Sheet covers on a robot, of 1.5 mm steel and up to 3.5 kg, need feet to hold them down. Each foot is welded to the open edge of a cover's wall and lies flat on a machined or sheet face, where an M6 cap screw with a 10 mm head enters a thread 12 mm from the wall. Someone leaning on a cover can put 300 N on one foot. Covers come off for service and are painted complete. With thirteen feet to a robot, that makes 19,500 a year.

One flat piece serves all thirteen places, so a laser can nest it by the hundred in S235 sheet, which welds well.

Thickness comes from the 300 N. On a 12 mm lever and a root 28 mm wide, 3 mm sheet sees 300 × 12 × 6 / (28 × 3.04²) = 83 MPa. The covers' own 1.5 mm sheet would see 330 and bend for good.

The straight edge, 28 mm wide, gives the weld its length. The 6.6 mm hole is 12 mm out, which leaves 7 mm between the screw's head and the wall. The foot is 22 mm long, so 6.7 mm of steel remain beyond the hole. The two outer corners have 9 mm radii, because these feet stick out where hands reach in to undo the screws.

The model, in CadQuery:

```python
"""Cover tab."""

import cadquery as cq

CLEARANCE = 6.6  # M6 cap screw
SHEET = 3.04
TAB_LONG, TAB_WIDE, TAB_HOLE = 22, 28, 12

plate = (
    cq.Workplane("XY")
    .box(TAB_LONG, TAB_WIDE, SHEET, centered=(False, True, False))
    .edges("|Z and >X")
    .fillet(9)
    .faces(">Z")
    .workplane(origin=(TAB_HOLE, 0, SHEET))
    .hole(CLEARANCE)
)

result = plate
```
